This piece carries a robot's neck and both arm drives above its top deck. Datum: neck axis, x across, y back, z from the floor.

- Deck: top at z 451, M4 screws from below at x ±115, y ±50.
- Neck housing: 56 mm body through a face at z 551, three M3 on radius 34. A key reaches its stop screw from the front at z 537.
- Neck motor: hangs below that face, shaft at y 50.
- Arm motors: shafts along x at z 495, faces at x ±131. Outside each sits a bearing housing with three M3 and two 3 mm dowels on radius 27.5.
- All motors: 12 mm boss, four M3 on radius 15.5, centred 7 mm off the shaft.
- Covers: M3 at x ±86, y ±30 on top; at y ±37, z 470 on the sides.
- Home sensor post: M3 at y -58. Gear support: two 7.1 mm clinch posts at x ±25, y 66.

Worst load: 400 N down, 58 mm behind the neck axis. 1,500 yearly.

A bridge of one bent sheet puts all three drives on faces that belong to the same part. It is 3 mm aluminium 5052-H32, laser-cut, with feet turned inward onto the deck, two legs and a table at z 551.

The table's long edges fold down 22 mm, because a flat sheet would sag under the neck. With the load 58 mm back, the rear edge takes about 340 N. Over the 262 mm span that gives 340 x 262/4 = 22 N m. The flange alone has 3 x 22²/6 = 242 mm³, so it sees 92 MPa, about half of yield. The flat strips between flanges and legs are to be tested.

Bending shifts holes, so motor pilots and dowel holes are reamed afterwards in a jig. The dowel holes have 0.07 mm of play, within which each bearing housing settles on its motor's shaft. Screws that end in the sheet get clinch nuts. An 8 mm hole in the front flange admits the key for the neck's stop screw.

The part in build123d (millimetres):

```python
"""Shoulder bridge."""

from math import cos, radians, sin, tan
from build123d import *

M3 = 3
M4 = 4
M3_CLEAR = 3.4
DRIVER_WAY = 8  # hole through which the key of the neck's stop screw passes
DOWEL, DOWEL_ANGLES = (3, 8), (0, 180)  # dowels of a bearing housing
REAMED, DOWEL_PLAY = 0.02, 0.07  # grip of a dowel and play of a motor's pilot; play of a dowel in the sheet, within which a housing settles on its motor's shaft
CLINCH_HOLE = {M3: 4.2, M4: 5.4}  # holes for the clinch nuts of M3 and M4 screws
PLATE = 3
HOUSING_PLAY = 0.03
END_PLAY = 0.3  # the land between two bearings is so much shorter than shoulder and circlip allow
COLLAR_FIX = (86, 30)
HEAD_Y, HEAD_Z, HEAD_LIFT = 17, 722, 6  # the head looks up by HEAD_LIFT degrees
AXIS_LEAD = 28  # the head nods about an axis so far ahead of its origin
TILT_Y, TILT_Z = HEAD_Y - AXIS_LEAD * cos(radians(HEAD_LIFT)), HEAD_Z + AXIS_LEAD * sin(radians(HEAD_LIFT))
TOP_DECK_Z = 448
FRAME_X = 134  # outer face of side rails and bridge
RAIL_ZS = (235, 335)
BRIDGE_Z, BRIDGE_W, BRIDGE_FOOT, FOOT_FIX = 551, 126, 28, (115, 50)
BRIDGE_TABLE, BRIDGE_LIP = (108, 83), 22  # half sizes of its top, whose long edges are folded down
SURROUND_FIX = [(-37, 470), (37, 470), (0, RAIL_ZS[1])]  # (y, z) of the side covers' screws, behind the arm; the first two are in this part
SHOULDER_Z = 495
SHOULDER_FIX_R = 27.5
SPUR_OFFSET, SPUR_BOSS, SPUR_FIX_R = 7, 12, 15.5  # face of a 37 mm spur gearhead
MODULE = 1.25
PINION_TEETH = 20
WHEEL_TEETH = 60
GEAR_CENTRES = MODULE * (PINION_TEETH + WHEEL_TEETH) / 2
PINION_POSTS = [(25, 16), (-25, 16)]
PINION_POST_D = 7.1
PAN_BEARING = (35, 47, 7)
PAN_SEAT = PAN_BEARING[1] + HOUSING_PLAY
PAN_HOUSING = (-32, [(56, 0), (79, 4)], [(PAN_SEAT, END_PLAY - 25), (44, -23), (37, -5), (44, -3), (PAN_SEAT, 4)])
PAN_FIX_R = 34
PAN_HOME_R = 48
PAN_STOP_Z = -14
YOKE_X = 42
X, Y, Z = Vector(1, 0, 0), Vector(0, 1, 0), Vector(0, 0, 1)
THIRDS = (90, 210, 330)


def bolt_circle(r, angles, z=0):
    return [Vector(r * cos(radians(a)), r * sin(radians(a)), z) for a in angles]


def four(x, y, z=0):
    return [Vector(i * x, j * y, z) for i in (1, -1) for j in (-1, 1)]


def outline(points, plane=Plane.XY):
    """A face through (u, v) or (u, v, corner radius)."""
    face = Face(Wire.make_polygon([p[:2] for p in points]))
    for u, v, *radius in points:
        if radius:
            face = face.fillet_2d(radius[0], [face.vertices().sort_by_distance((u, v, 0))[0]])
    return plane * face


def inset(line, by):
    """An open line of (u, v, corner radius), moved to its left."""
    ways = [Vector(b[0] - a[0], b[1] - a[1]).normalized() for a, b in zip(line, line[1:])]
    moved = []
    for (u, v, *radius), a, b in zip(line, ways[:1] + ways, ways + ways[-1:]):
        shift = Z.cross(a + b) * (by / (1 + a.dot(b)))
        moved.append((u + shift.X, v + shift.Y, *(r - by if a.cross(b).Z > 0 else r + by for r in radius)))
    return moved


def walled(line, wall, plane=Plane.XZ):
    """The section of a wall that lies left of an open line."""
    return outline(line + inset(line, wall)[::-1], plane)


def folded(line, t, plane):
    """The section of a sheet that lies left of an open line, bent at an inside radius of t."""
    left = [(b[0] - a[0]) * (c[1] - b[1]) > (b[1] - a[1]) * (c[0] - b[0]) for a, b, c in zip(line, line[1:], line[2:])]
    return walled([line[0], *((*p, t + t * turn) for p, turn in zip(line[1:], left)), line[-1]], t, plane)


def peg(at, way, d, length, draft=0):
    """A round of diameter d at its start, which widens along its way by the draft."""
    plane = Plane(at, z_dir=way)
    if not draft:
        return Solid.make_cylinder(d / 2, length, plane)
    return Solid.make_cone(d / 2, d / 2 + length * tan(radians(draft)), length, plane)


HALF_TURN = Rot(0, 0, 180)
SHOULDERS = [turn * Plane((FRAME_X - PLATE, 0, SHOULDER_Z), -Y, X).location for turn in (Rot(), HALF_TURN)]
PAN = Pos(0, 0, BRIDGE_Z)
PAN_MOTOR = Pos(0, GEAR_CENTRES, BRIDGE_Z - PLATE) * HALF_TURN
TILT_MOTOR = Plane((YOKE_X, TILT_Y + GEAR_CENTRES, TILT_Z), Z, X).location
PINION_SEATS = [motor * HALF_TURN for motor in (PAN_MOTOR, TILT_MOTOR)]  # y points away from the gear


def spur_fixings(z=0):
    return [p - Y * SPUR_OFFSET for p in bolt_circle(SPUR_FIX_R, (30, 150, 210, 330), z)]


BRIDGE_LEG_FIX = [*bolt_circle(SHOULDER_FIX_R, THIRDS), *((y, SHOULDER_Z - z) for y, z in SURROUND_FIX[:2])]
BRIDGE_TOP_FIX = [*bolt_circle(PAN_FIX_R, THIRDS), *four(*COLLAR_FIX), (0, -PAN_HOME_R - 10)]

low, toe, half, (x, y) = TOP_DECK_Z + PLATE, FRAME_X - BRIDGE_FOOT, BRIDGE_W / 2, BRIDGE_TABLE
with BuildPart() as bridge:
    extrude(folded([(toe, low), (FRAME_X, low), (FRAME_X, BRIDGE_Z), (-FRAME_X, BRIDGE_Z), (-FRAME_X, low), (-toe, low)], PLATE, Plane.XZ), half, both=True)
    extrude(folded([(y, BRIDGE_Z - BRIDGE_LIP), (y, BRIDGE_Z), (-y, BRIDGE_Z), (-y, BRIDGE_Z - BRIDGE_LIP)], PLATE, Plane.YZ), x, both=True)
    for corner in four(1, 1):
        extrude(outline([(corner.X * u, corner.Y * v) for u, v in ((x, half), (x + 12, half), (x, half + 12))], Plane.XY.offset(BRIDGE_Z)), PLATE, -Z)
    with Locations(PAN):
        Hole(PAN_HOUSING[1][0][0] / 2 + 0.1, PLATE)
    with Locations(PAN_MOTOR, *SHOULDERS):
        Hole((SPUR_BOSS + REAMED) / 2, PLATE)
        with Locations(*spur_fixings()):
            Hole(M3_CLEAR / 2, PLATE)
    with Locations(*SHOULDERS):
        with Locations(*BRIDGE_LEG_FIX):
            Hole(CLINCH_HOLE[M3] / 2, PLATE)
        with Locations(*bolt_circle(SHOULDER_FIX_R, DOWEL_ANGLES)):
            Hole((DOWEL[0] + DOWEL_PLAY) / 2, PLATE)
    with Locations(PAN), Locations(*BRIDGE_TOP_FIX):
        Hole(CLINCH_HOLE[M3] / 2, PLATE)
    with Locations(PINION_SEATS[0]), Locations(*PINION_POSTS):
        Hole(PINION_POST_D / 2, PLATE)
    add(peg(Z * (BRIDGE_Z + PAN_STOP_Z), -Y, DRIVER_WAY, y), mode=Mode.SUBTRACT)  # way of the key to the stop screw
    with Locations(*four(*FOOT_FIX, low)):
        Hole(CLINCH_HOLE[M4] / 2, PLATE)

result = bridge.part
```
